Background: in a robotic mower a motor with its shaft pointing down drives a blade disc. Below the disc a skid plate turns freely on its own bearings. One part joins all three. Heights are from the disc's upper face, up positive.

- Shaft: 8 mm, from -3 mm upwards; a flat 3.5 mm from the axis between 2 and 10 mm; M4 thread in its end.
- Motor screw heads pass at 10.9 mm.
- Disc: 3.2 mm thick, bore 11.1 mm, three M4 x 12 screws from below on a 28 mm circle.
- Two 8 x 19 x 6 bearings lie from -20 to -8 mm; inner rings 11.5 mm outside. An M4 x 25 screw with washer clamps them from below and enters the shaft.
- 2,500 rpm, 0.15 N m peak; 25 N upwards at the skid plate's rim, 96 mm out.
- The disc must run true; 100,000 a year.

Shaft bore, disc seat and bearing stub must share an axis, so I turn the hub from 6061-T6 bar, light and easy to cut.

The head is 38 mm across and 10 mm high. It backs the disc and gives each M4 screw 8.8 mm of thread, and it clears the motor's screw heads by 0.9 mm. An M5 set screw enters between two disc screws and presses on the shaft's flat.

The neck is 11 mm, which centres the disc and forms a shoulder inside the bearing ring's 11.5 mm. The stub below is 7.98 mm across and 11.8 mm long. The bearings stack to 12 mm, so the end screw clamps the rings and not the stub.

That screw passes through a 4.3 mm hole into the shaft, so the head can't drop if the set screw loosens. The skid load bends the stub with 25 x 96 = 2,400 N mm. Its hollow section of 46 mm³ sees 52 MPa. The hub turns under that load, so the stress reverses with every turn, and the limit is the fatigue strength of 6061-T6, about 95 MPa, not its yield. The model leaves the corner between stub and neck sharp. Before the hub is made, that corner needs a radius of 0.2 mm, which clears the bearing's own 0.3 mm corner. The notch then raises the stress about 1.4 times, to 73 MPa, and the stub holds.

The model, in build123d:

```python
"""Disc hub; the disc's upper face, the brief's zero, lies at z = 50."""

import math
from build123d import *

BEARING_698 = (8, 19, 6)
DISC_TOP_Z = 50
DISC_SCREW_R = 14
HUB_D, HUB_TOP_Z, SET_SCREW_Z, SHAFT_D = 38, 60, 55, 8
SKID_BEARING_Z = 30
CUT = Mode.SUBTRACT


def slope(degrees):
    return math.tan(math.radians(degrees))


def polar(r, degrees):
    return r * math.cos(math.radians(degrees)), r * math.sin(math.radians(degrees))


def ring(r, count, start=0):
    return [polar(r, start + 360 * k / count) for k in range(count)]


def contour(corners, grow=0.0):
    """A closed outline through corners (x, y, and a radius if it is round), moved outward by grow."""
    if sum(a[0] * b[1] - a[1] * b[0] for a, b in zip(corners, [*corners[1:], corners[0]])) < 0:
        corners = corners[::-1]
    points, turns = [Vector(c[:2]) for c in corners], []
    for k, corner in enumerate(corners):
        u, v = (points[k] - points[k - 1]).normalized(), (points[(k + 1) % len(points)] - points[k]).normalized()
        tip = points[k] + (u + v).cross(Vector(0, 0, grow)) / (1 + u.dot(v))
        turn = math.atan2(u.cross(v).Z, u.dot(v))
        r = max(corner[2] + grow * math.copysign(1, turn), 0.3) if any(corner[2:]) else 0
        run = r * math.tan(abs(turn) / 2)
        turns.append((tip - u * run, tip + (v - u).normalized() * r * (1 / math.cos(turn / 2) - 1), tip + v * run) if r else (tip,))
    edges = []
    for turn, after in zip(turns, [*turns[1:], turns[0]]):
        if len(turn) > 1:
            edges.append(Edge.make_three_point_arc(*turn))
        edges.append(Edge.make_line(turn[-1], after[0]))
    return Wire(edges)


def section(*corners):
    """The half section, as radius and height, of a round piece."""
    return Plane.XZ * Face(contour(corners))


def post(d, z0, z1, draft=1.0, at=(0, 0), on=Plane.XY):
    """A round boss or pin of diameter d at its root z0, narrowing to z1 by the draft."""
    base, length = Plane(on.from_local_coords((*at[:2], z0)), x_dir=on.x_dir, z_dir=on.z_dir * math.copysign(1, z1 - z0)), abs(z1 - z0)
    return Solid.make_cone(d / 2, d / 2 - length * slope(draft), length, base) if draft else Solid.make_cylinder(d / 2, length, base)


DISC_SCREWS = ring(DISC_SCREW_R, 3, 60)
SKID_BEARINGS = (SKID_BEARING_Z, SKID_BEARING_Z + BEARING_698[2])  # two, against the skid plate's tilt
NECK_D, NECK_Z, STUB_Z, BORE_Z = 11, SKID_BEARINGS[1] + BEARING_698[2], SKID_BEARING_Z + 0.2, DISC_TOP_Z - 3
HUB_HOLE = 4.3

r, stub = HUB_D / 2, BEARING_698[0] / 2 - 0.01
with BuildPart() as hub:
    revolve(section((HUB_HOLE / 2, STUB_Z), (stub - 0.5, STUB_Z), (stub, STUB_Z + 0.5), (stub, NECK_Z), (NECK_D / 2, NECK_Z), (NECK_D / 2, DISC_TOP_Z), (r - 0.5, DISC_TOP_Z), (r, DISC_TOP_Z + 0.5), (r, HUB_TOP_Z - 0.5), (r - 0.5, HUB_TOP_Z),
                    (SHAFT_D / 2 + 0.5, HUB_TOP_Z), (SHAFT_D / 2, HUB_TOP_Z - 0.5), (SHAFT_D / 2, BORE_Z), (HUB_HOLE / 2, BORE_Z)), Axis.Z)
    with Locations(*[(*at, HUB_TOP_Z) for at in DISC_SCREWS]):
        Hole(2)
    add(post(5, 0, r + 1, 0, (0, SET_SCREW_Z), Plane.YZ), mode=CUT)

result = hub.part
```
